At the top of a foam cutter's column, something has to close the open front and stop the rising slider, which can push with 4.5 N. The column is a 30 mm wide body of PVC cable trunking, with a groove and a bead along each side, and the slider is a length of the same trunking's lid that runs in those grooves. Measured down from the column's end, the slider must stop at 17 mm, and an idler's pillar with an M2 thread, level with the beads, stands on the centre line at 7 mm; ten machines are built a year.

The trunking's own lid already fits the grooves, so the cap is a short piece of it. Its two hooks hold it to the column, and its square lower end meets the slider's end over the full profile.

One 2.2 mm hole, 10 mm above the lower edge, takes an M2 screw into the idler's pillar. That screw fixes the cap's height against the slider's 4.5 N and also steadies the front end of the pillar.

The sides are 17 mm high and so end level with the column. Above them the cap rises in a low gable to about 22 mm, with its peak rounded to 8 mm.

The piece is drilled while it is still the end of a long lid, which is easy to hold, and then parted off by milling along the gable.

The model, in FreeCAD:

```python
"""Column cap. A short length of lid with a gabled end; x from its lower edge upward."""

import FreeCAD as App
import Part
from FreeCAD import Vector

CLEAR = {2: 2.2, 2.5: 2.7, 3: 3.4}
TRUNK_W = 30
TRUNK_H, WALL = 12.4, 1.2
SHOULDER, BEAD_FROM = 7, 9.4  # the groove in which the lid runs
PLAY = 0.15
LID_IN = TRUNK_H - WALL
BEAD_OUT = TRUNK_W / 2 - WALL - PLAY
GROOVE = BEAD_OUT - WALL
Y_IDLER = 330
CAP_BOTTOM, CAP_EAVES, CAP_H, CAP_PEAK_R = 320, 17, 22.5, 8


def both_sides(half):
    return [*half, *[(-y, z) for y, z in reversed(half)]]


def polygon_face(points):
    return Part.Face(Part.makePolygon([*points, points[0]]))


def lid(length):
    """The trunking's lid, whose two hooks run in the body's grooves."""
    side, low, high = TRUNK_W / 2, SHOULDER + 2 * PLAY, BEAD_FROM - PLAY
    outline = both_sides([(side - WALL, LID_IN), (side - WALL, high), (GROOVE + PLAY, high), (GROOVE + PLAY, low), (side, low), (side, TRUNK_H)])
    body = polygon_face([Vector(0, y, z) for y, z in outline]).extrude(Vector(length, 0, 0))
    top_corners = [e for e in body.Edges if e.CenterOfMass.z > TRUNK_H - 0.01 and abs(e.CenterOfMass.y) > side - 0.01]
    return body.makeFillet(WALL, top_corners)


gable = polygon_face([
    Vector(0, -TRUNK_W / 2, 0),
    Vector(CAP_EAVES, -TRUNK_W / 2, 0),
    Vector(CAP_H, 0, 0),
    Vector(CAP_EAVES, TRUNK_W / 2, 0),
    Vector(0, TRUNK_W / 2, 0),
]).extrude(Vector(0, 0, TRUNK_H))
peak = [e for e in gable.Edges if e.CenterOfMass.x > CAP_H - 0.01]
gable = gable.makeFillet(CAP_PEAK_R, peak)

cap = lid(CAP_H).common(gable)
hole = Part.makeCylinder(CLEAR[2] / 2, 2 * TRUNK_H, Vector(Y_IDLER - CAP_BOTTOM, 0, 0))
cap = cap.cut(hole).removeSplitter()

result = cap
Part.show(result)
```
